Eight pillars hold the roof of a small drone 25 mm above its floor. Every pillar takes an M3 screw at each end: they reach 5.5 mm in, except at the foot of four pillars, where they reach 8 mm. Two pillars also pass through 5.4 mm bores in a tail fitting. The battery on the roof puts about 12 N on each pillar in the hardest climb, while a tightened screw pulls with about 1 kN. The aircraft must stay light. That makes 4,000 pillars a year.

The screws load this piece far more than the battery does. At 5 mm diameter, 1 mm of wall is left outside the M3 thread. The section there is 12.6 mm², so 1 kN gives about 80 MPa, which 6061-T6 bears well at a third of steel's weight. The same 5 mm slips through the tail fitting's bores with 0.4 mm to spare.

It is parted from 5 mm bright bar, so the outside needs no turning. A 2.5 mm hole runs right through and is tapped 10 mm deep from both ends. That covers the 8 mm screws, and the pillar can be fitted either way up. The faced length of 25 mm sets the gap between floor and roof. The rims have 0.3 mm chamfers.

The model, in CadQuery:

```python
"""Standoff."""

import cadquery as cq

BAY_H = 25
STANDOFF_D, STANDOFF_THREAD, STANDOFF_CHAMFER = 5, 10, 0.3

standoff = (
    cq.Workplane("XY")
    .circle(STANDOFF_D / 2)
    .extrude(BAY_H)
    .faces("<Z or >Z")
    .edges()
    .chamfer(STANDOFF_CHAMFER)
    .faces(">Z")
    .workplane()
    .hole(2.5)
    .faces(">Z")
    .workplane()
    .hole(3, STANDOFF_THREAD)
    .faces("<Z")
    .workplane()
    .hole(3, STANDOFF_THREAD)
)

result = standoff
```
